- Front wall of the sheet box over a robot's elbow motor. 300 a year.
- Datum: the elbow axis; x backward, y along the axis, z up.
- It joins a floor sheet, top at z = -90, and a far wall, inner face at y = 286. The near end is at y = -60.
- The motor is 176 mm square and ends at y = 283. Its power socket, 36 mm across, reaches x = -112 at y = 168. Leads up to 12 mm thick turn round in front of the motor's far end, out to x = -146.
- The housing's gusset ends at x = -119 for y below 68. The housing's underside is round near the arm: it comes down to z = 75 at y = 0, and is at z = 87 at y = 60. From there it is at z = 90 out to y = 205, and at z = 131 beyond.
- A 44 mm conduit arrives from the front at y = 104, z = 52, in a split grommet for a 53 mm hole.
- The box drops off downward with the conduit in place. Splashes and condensation get in.

Near the arm the wall has only 7 mm between the motor's socket and the gusset. Farther out the leads need room to turn. One 2 mm DC01 sheet with two bends does both: it stands at x = -116 as far as y = 156, slopes forward, and runs on at x = -204. The socket keeps 2 mm and the leads more than 50.

The top edge follows the housing. It is at z = 127 beyond y = 210, at 85 nearer in, and at 72 below y = 60.

The conduit's 53 mm hole is opened to the top edge by a slot 46 mm wide. With the split grommet out, the 44 mm conduit passes through the slot as the box drops. Four 9 mm holes, two of them just above the floor, drain and vent the box. Laser cutting makes all these openings in the flat, without tooling.

CAD program (build123d, mm):

```python
"""J3 box front."""

import math
from typing import NamedTuple
from build123d import *

X, Y, Z = Vector(1, 0, 0), Vector(0, 1, 0), Vector(0, 0, 1)
CUT = Mode.SUBTRACT
PITCH = {3: 0.5, 4: 0.7, 5: 0.8, 6: 1, 8: 1.25, 10: 1.5, 12: 1.75, 16: 2}  # ISO coarse threads
CLEAR = {3: 3.4, 4: 4.5, 5: 5.5, 6: 6.6, 8: 9, 10: 11, 12: 13.5, 16: 17.5}  # clearance holes


def facing(point, up, x=None, turn=0):
    """A place at point whose z is up, turned about it."""
    x = x or (Y if abs(Vector(up).X) > 0.9 else X)
    return Plane(origin=point, x_dir=x, z_dir=up).location * Rot(0, 0, turn)


def spot(place, x=0, y=0, z=0):
    return (place * Pos(x, y, z)).position


def way(place, direction=Z):
    return spot(place, *direction) - place.position


def polar(radius, angle):
    return radius * math.cos(math.radians(angle)), radius * math.sin(math.radians(angle))


def around(place, circle, angles, z=0):
    """Points on a bolt circle; angles is a list, or a count of even steps that straddle the x axis."""
    angles = [(k + 0.5) * 360 / angles for k in range(angles)] if isinstance(angles, int) else angles
    return [spot(place, *polar(circle / 2, a), z) for a in angles]


def side(y):
    """The plane at y, drawn in (x, z); it extrudes toward -y."""
    return Plane.XZ.offset(-y)


def level(z):
    return Plane.XY.offset(z)


def station(x):
    """The plane at x, drawn in (y, z)."""
    return Plane.YZ.offset(x)


def rounded(corners):
    """A face through corners (u, v) or (u, v, radius)."""
    points, runs = [Vector(c[0], c[1]) for c in corners], []
    for k, (corner, here) in enumerate(zip(corners, points)):
        radius = corner[2] if len(corner) > 2 else 0
        back, on = (points[k - 1] - here).normalized(), (points[(k + 1) % len(points)] - here).normalized()
        half = math.radians(back.get_angle(on)) / 2
        reach = radius / math.tan(half)
        runs.append([here + back * reach, here + (back + on).normalized() * (radius / math.sin(half) - radius), here + on * reach] if radius else [here])
    return joined(runs)


def joined(runs):
    edges = []
    for run, following in zip(runs, [*runs[1:], runs[0]]):
        edges += [Edge.make_three_point_arc(*run)] if len(run) == 3 else []
        edges += [Edge.make_line(run[-1], following[0])] if (following[0] - run[-1]).length > 1e-6 else []
    face = Face(Wire(edges))
    return face if face.normal_at().Z > 0 else -face


def oblong(u0, u1, v0, v1):
    return [(u0, v0), (u1, v0), (u1, v1), (u0, v1)]


def panel(u0, u1, v0, v1, radius=0):
    return rounded([(*corner, radius) for corner in oblong(u0, u1, v0, v1)])


def block(x0, x1, y0, y1, z0, z1, radius=0, mode=Mode.ADD):
    solid = Solid.make_box(x1 - x0, y1 - y0, z1 - z0, Plane((x0, y0, z0)))
    add(solid.fillet(radius, solid.edges()) if radius else solid, mode=mode)


class Holes(NamedTuple):
    """Holes of one size, entered at points. kind: drill, ream or bore, any of them blind, tap (blind) or tap through; depth: of the full size."""
    points: list
    into: Vector
    d: float
    depth: float
    kind: str = "drill"
    onward: float = 0  # how far the tap drill goes, where it breaks through beyond the thread

    @property
    def drill(self):
        return round(self.d - PITCH[self.d] + 0.001, 1) if "tap" in self.kind else self.d

    @property
    def drilled(self):
        return self.onward or self.depth + (3 * PITCH[self.d] if self.kind == "tap" else 0)


def drill(patterns):
    """Takes holes out of the piece in hand; threads are drawn at their major diameter."""
    tools = []
    for holes in patterns:
        r, core = holes.d / 2, holes.drill / 2
        foot = [(core, holes.depth), (core, holes.drilled), (0, holes.drilled + 0.6 * core)] if holes.kind == "tap" else [(0, holes.depth + 0.6 * r * ("blind" in holes.kind))]
        tool = Solid.revolve(Plane.XZ * rounded([(0, 0), (r, 0), (r, holes.depth), *foot]), 360, Axis.Z)
        tools += [facing(p, holes.into) * tool for p in holes.points]
    add(tools, mode=CUT)


class Folded(NamedTuple):
    """Bent sheet: one of its faces runs through points on plane, the metal lies to their left, and it is width wide."""
    plane: Plane
    points: list
    width: float
    thickness: float = 2

    @property
    def radius(self):
        return self.thickness * (1.5 if self.thickness > 3 else 1)


def fold(sheet):
    points = [Vector(*p) for p in sheet.points]
    runs = [(b - a).normalized() for a, b in zip(points, points[1:])]
    near, far = [], []
    for point, before, after in zip(points, [runs[0], *runs], [*runs, runs[-1]]):
        bend = before.cross(after).Z
        mitre = Z.cross(before + after) * (sheet.thickness / (1 + before.dot(after)))
        radii = (0, 0) if abs(bend) < 1e-6 else (sheet.radius + sheet.thickness, sheet.radius)[:: 1 if bend > 0 else -1]
        near.append((point.X, point.Y, radii[0]))
        far.append((point.X + mitre.X, point.Y + mitre.Y, radii[1]))
    extrude(sheet.plane * rounded(near + far[::-1]), sheet.width)


NECK_END = 380
NECK_TOP = 200
BOX_HALF, BOX_END, BOX_FLOOR = 216, 760, 4
EARTH_POINTS = [Vector(NECK_END, y, 22) for y in (-20, 20)]
BOX_POINTS = [Vector(NECK_END, y, z) for y in (-184, 184) for z in (57, 147)]
RING_R = 268
DECK = 402
J1_PAD_TOP = 405
J1_BOX = (-32, 165, 56, 312, 768)  # x, x, y, y, top
HOUSING_FAR = 77
PORT = Vector(168, -166, 466)
CONDUIT_DROP = 10
GROMMET_HOLE = 44
J1_BOX_POINTS = [Vector(J1_BOX[0] - 15, y, J1_PAD_TOP) for y in (130, 175, 220)]
J2_BOX = (-385, -165, 381, 424, 770)  # front, rear, far y, bottom, top
J2_BOX_POINTS = [Vector(J2_BOX[1] + 16, HOUSING_FAR, z) for z in (645, 695, 750)]
GLANDS, GLAND_SCREWS = [facing((J1_BOX[0], 268, J1_PAD_TOP), Y, -X), facing((J2_BOX[1], HOUSING_FAR, 560), Z, X)], [(15, 0, z) for z in (-18, 18)]  # x out of the box
STRAP_POINTS = [Vector(x, -RING_R, 380) for x in (-88, -62)]
STAY_POINTS = [Vector(228, PORT.Y, z) for z in (450, 474)]
FOOT_HOLE = 17
HAND_CIRCLE = 144
PLATE_SCREWS = [(0, -16), (0, 16)]
J3_PAD_HALF = 90
J3_STEP = -62
CHAMBER_BACK = -100
PLATE_THICK = 20
LOBE_FAR = 288
LOBE_TOP = 362
HANGER_POINTS = [Vector(-276, -152, 252), Vector(-254, -152, 274)]
CLAMP_EARS = [(-21, -28), (21, -28)]
J3_BOX_POINTS = [[Vector(x, -38, -J3_PAD_HALF) for x in (-55, 55)], [Vector(J3_PAD_HALF, -38, z) for z in (-55, 55)]]
MOTOR_PLATE = facing(X * CHAMBER_BACK, X)  # the plate is drawn in the elbow's (y, z)
HOOD_POINTS = [[Vector(y, LOBE_TOP - 2, PLATE_THICK / 2) for y in (120, 250)], [Vector(LOBE_FAR - 2, z, PLATE_THICK / 2) for z in (170, 320)]]
SHEET, THICK_SHEET, BRACKET = 2, 3, 5
FOAM_FITTED = 2
TRAY_HALF, TRAY_RIM = BOX_HALF - SHEET - FOAM_FITTED, NECK_TOP - SHEET - FOAM_FITTED
LID_POINTS = [[Vector(498, j * BOX_HALF, z) for z in (41, 163)] for j in (-1, 1)]
SOCKETS = [facing((BOX_END, y, 100), X, Z) for y in (-80, 80)]  # power and signal
SOCKET_SPANS = (130, 103)
SOCKET_SCREWS = [[(i * span / 2, j * 16) for i in (-1, 1) for j in (-1, 1)] for span in SOCKET_SPANS]
SOCKET_FIXINGS = [socket * Pos(*p) for socket, points in zip(SOCKETS, SOCKET_SCREWS) for p in points]
TRAY_TOP = BOX_FLOOR + THICK_SHEET
BOARD = Pos(560, 110, TRAY_TOP)
BOARD_SIZE = (80, 50)
BOARD_HOLES = [(i * (BOARD_SIZE[0] / 2 - 5), j * (BOARD_SIZE[1] / 2 - 5)) for i in (-1, 1) for j in (-1, 1)]
INLET_HOLE, ENTRY_HOLE = 53, 72
GLAND = (80, 100)
GLAND_SET_IN = SHEET + 0.5
J1_GROMMET, J2_GROMMET = (gland * facing((-GLAND_SET_IN, 62, 0), X, up) for gland, up in zip(GLANDS, (Y, Z)))
ENTRIES = [facing((NECK_END + THICK_SHEET, y, 100), X, Z) for y in (-56, 56)]  # power and signal leads leave the rear box
EAR_LENGTH, EAR_LIP = BOX_END - NECK_END - 2 * THICK_SHEET, 40  # the ears carry the tray's rear wall
REAR_POINTS = [Vector(BOX_END, y, z) for y in (-186, 186) for z in (57, 147)]
J2_SECTION = [(J2_BOX[1] - SHEET, J2_BOX[4]), (J2_BOX[0] + 17, J2_BOX[4]), (J2_BOX[0], J2_BOX[4] - 17), (J2_BOX[0], J2_BOX[3] + 92), (J2_BOX[0] + 94, J2_BOX[3]), (J2_BOX[1] - SHEET, J2_BOX[3])]
J2_SEAM = 1.5  # of the J2 box, not of this one
J2_PANELS = {"hood": J2_SECTION[:3], "front": [(J2_BOX[0], J2_SECTION[2][1] - J2_SEAM), (J2_BOX[0], J2_SECTION[3][1] + J2_SEAM)], "floor": J2_SECTION[3:]}
J3_BOX_Z, J3_BOX_LOW, J3_BOX_NEAR = (-J3_PAD_HALF - SHEET, 127), 85, J3_STEP + 2
J3_BOX_PLAN = [(-204, LOBE_FAR), (-204, 187), (-116, 156), (-116, J3_BOX_NEAR)]
J3_BOX_REAR = J3_PAD_HALF + SHEET
ELBOW_INLET = facing((J3_BOX_PLAN[2][0], 104, 52), -X)
HOOD_REAR, HOOD_FOOT = 142, 87
HOOD_SECTION = [(LOBE_FAR, HOOD_FOOT), (LOBE_FAR, LOBE_TOP), (50, LOBE_TOP), (-72, 294), (-72, 130)]
STRAP_Y, STRAP_CLAMP = -306, (-16, 452)
CLAMP_RISE, CONDUIT_D = 32, 44
TURRET_CLAMPS = [facing((STRAP_CLAMP[0], STRAP_Y, STRAP_CLAMP[1]), -Y), facing(PORT + Vector(CLAMP_RISE, -46, -CONDUIT_DROP), -X)]
PLATE_CLAMP = 72
HANGER_TILT, HANGER_DROP = 32, 22
HANGER = Pos(HANGER_POINTS[0]) * Rot(0, -HANGER_TILT, 0)  # x along the hanger's foot
HANGER_CLAMP = HANGER * facing((52, -55, -HANGER_DROP), -Z, turn=20)
SHEETS = {
    "rear_box_tray": Folded(side(TRAY_HALF), [(NECK_END, TRAY_RIM), (NECK_END, BOX_FLOOR), (BOX_END, BOX_FLOOR), (BOX_END, TRAY_RIM)], 2 * TRAY_HALF, THICK_SHEET),
    "rear_box_lid": Folded(station(NECK_END), [(BOX_HALF, BOX_FLOOR), (BOX_HALF, NECK_TOP), (-BOX_HALF, NECK_TOP), (-BOX_HALF, BOX_FLOOR)], BOX_END - NECK_END),
    "rear_box_ear": Folded(level(-77), [(0, 54), (0, 0), (EAR_LENGTH, 0), (EAR_LENGTH, EAR_LIP)], 154, BRACKET),
    "box_foot": Folded(level(-25), [(0, 27), (0, 0), (27, 0)], 50, THICK_SHEET),
    "j1_box_top": Folded(side(J1_BOX[3] - SHEET), [(J1_BOX[1] - SHEET, J1_BOX[4]), (J1_BOX[0], J1_BOX[4]), (J1_BOX[0], J1_PAD_TOP + SHEET), (J1_BOX[0] - 25, J1_PAD_TOP + SHEET)], J1_BOX[3] - J1_BOX[2] - 2 * SHEET),
    "j1_box_wall": Folded(level(J1_PAD_TOP), [(J1_BOX[0], J1_BOX[2]), (J1_BOX[1], J1_BOX[2]), (J1_BOX[1], J1_BOX[3]), (J1_BOX[0], J1_BOX[3])], J1_BOX[4] - J1_PAD_TOP),
    "gland_plate": Folded(level(-GLAND[0] / 2), [(-GLAND_SET_IN - THICK_SHEET, GLAND[1]), (-GLAND_SET_IN - THICK_SHEET, 0), (25, 0)], GLAND[0], THICK_SHEET),
    **{f"j2_box_{name}": Folded(side(J2_BOX[2] - SHEET), points, J2_BOX[2] - SHEET - HOUSING_FAR) for name, points in J2_PANELS.items()},
    "j2_box_back": Folded(level(J2_BOX[3]), [(J2_BOX[1] + 27, HOUSING_FAR + SHEET), (J2_BOX[1], HOUSING_FAR + SHEET), (J2_BOX[1], J2_BOX[2]), (J2_BOX[0], J2_BOX[2])], J2_BOX[4] - J2_BOX[3]),
    "j3_box_front": Folded(level(J3_BOX_Z[0] + SHEET), [(J3_BOX_PLAN[0][0], LOBE_FAR - SHEET), *J3_BOX_PLAN[1:]], J3_BOX_Z[1] - J3_BOX_Z[0] - SHEET),
    "j3_box_back": Folded(level(J3_BOX_Z[0] + SHEET), [(J3_BOX_REAR, J3_BOX_NEAR), (J3_BOX_REAR, LOBE_FAR), J3_BOX_PLAN[0]], J3_BOX_Z[1] - J3_BOX_Z[0] - SHEET),
    "wrist_box_hood": Folded(station(CHAMBER_BACK + 1), HOOD_SECTION, HOOD_REAR - SHEET - CHAMBER_BACK - 1),
    "wrist_box_back": Folded(side(LOBE_FAR), [(J3_BOX_REAR + 2, HOOD_FOOT - SHEET), (HOOD_REAR, HOOD_FOOT - SHEET), (HOOD_REAR, LOBE_TOP)], LOBE_FAR - HOOD_SECTION[-1][0]),
    "turret_strap": Folded(station(-102), [(-RING_R, 369), (-RING_R, DECK + 5), (STRAP_Y + BRACKET, DECK + 5), (STRAP_Y + BRACKET, 482)], 124, BRACKET),
    "turret_stay": Folded(level(PORT.Z - CONDUIT_DROP - 26), [(242, PORT.Y), (PORT.X + CLAMP_RISE, PORT.Y), (PORT.X + CLAMP_RISE, PORT.Y - 78)], 62, BRACKET),
    "elbow_hanger": Folded(Plane(HANGER * station(-10).location), [(-76, -HANGER_DROP), (0, -HANGER_DROP), (0, 18)], 98, BRACKET),
}


def through(points, into, size, tapped=False, thickness=BRACKET):
    return Holes(points, into, size, thickness, "tap through") if tapped else Holes(points, into, CLEAR[size], thickness)


def clamp_threads(place):
    return through([spot(place, *p) for p in CLAMP_EARS], -way(place), 5, True)


SHEET_HOLES = {
    "rear_box_tray": [
        through(BOX_POINTS, X, 8),
        through(EARTH_POINTS, X, 6),
        through(REAR_POINTS, -X, 6),
        Holes([entry.position for entry in ENTRIES], -X, ENTRY_HOLE, THICK_SHEET),
        through([place.position for place in SOCKET_FIXINGS], -X, 4),
        through([spot(BOARD, *p) for p in BOARD_HOLES], -Z, 3, True, THICK_SHEET),
    ],
    "rear_box_lid": [through(points, Y * j, 5) for points, j in zip(LID_POINTS, (1, -1))],
    "rear_box_ear": [
        through([Vector(0, BOX_HALF - SHEET - BOX_POINTS[-1].Y, z) for z in (-45, 45)], X, 8),
        through([Vector(LID_POINTS[0][0].X - NECK_END - THICK_SHEET, 0, z) for z in (-61, 61)], Y, 5, True),
        through([Vector(EAR_LENGTH, BOX_HALF - SHEET - REAR_POINTS[-1].Y, z) for z in (-45, 45)], -X, 6, True),
    ],
    "box_foot": [through([X * FOOT_HOLE], Y, 6)],
    "gland_plate": [through([Vector(*p) for p in GLAND_SCREWS], Y, 6), Holes([(GLANDS[0].inverse() * J1_GROMMET).position], -X, GROMMET_HOLE, THICK_SHEET)],
    "j1_box_top": [through(J1_BOX_POINTS, Z, 6)],
    "j2_box_back": [through(J2_BOX_POINTS, Y, 6)],
    "j3_box_front": [
        Holes([ELBOW_INLET.position], X, INLET_HOLE, SHEET),
        Holes([Vector(J3_BOX_PLAN[0][0], 276, z) for z in (-48, 66)] + [Vector(J3_BOX_PLAN[2][0], y, -80) for y in (28, 88)], X, 9, SHEET),  # vents and drains
    ],
    "j3_box_back": [through(J3_BOX_POINTS[1], X, 5)],
    "wrist_box_hood": [through([spot(MOTOR_PLATE, *p) for p in points], into, 5) for points, into in zip(HOOD_POINTS, (Z, Y))],
    "turret_strap": [through(STRAP_POINTS, -Y, 6), clamp_threads(TURRET_CLAMPS[0])],
    "turret_stay": [through(STAY_POINTS, -Y, 6), clamp_threads(TURRET_CLAMPS[1])],
    "elbow_hanger": [through(HANGER_POINTS, -Y, 6), clamp_threads(HANGER_CLAMP)],
    "j3_box_floor": [through(J3_BOX_POINTS[0], -Z, 5)],
    "hand_hole_cover": [through(around(Location(), HAND_CIRCLE, 6), Z, 6)],
    "conduit_plate": [through([Vector(*p) for p in PLATE_SCREWS], Z, 6), clamp_threads(Pos(PLATE_CLAMP, 0, BRACKET))],
}


def bent(name):
    fold(SHEETS[name])
    if name in SHEET_HOLES:
        drill(SHEET_HOLES[name])


with BuildPart() as front:
    bent("j3_box_front")
    block(-300, 0, -100, 210, J3_BOX_LOW, 200, mode=CUT)
    block(-300, 0, -100, 60, J3_BOX_LOW - 13, 200, mode=CUT)
    extrude(ELBOW_INLET * panel(-CONDUIT_D / 2 - 1, CONDUIT_D / 2 + 1, -50, 0), -SHEET, mode=CUT)  # the box drops off the conduit once the split grommet is out

result = front.part
```
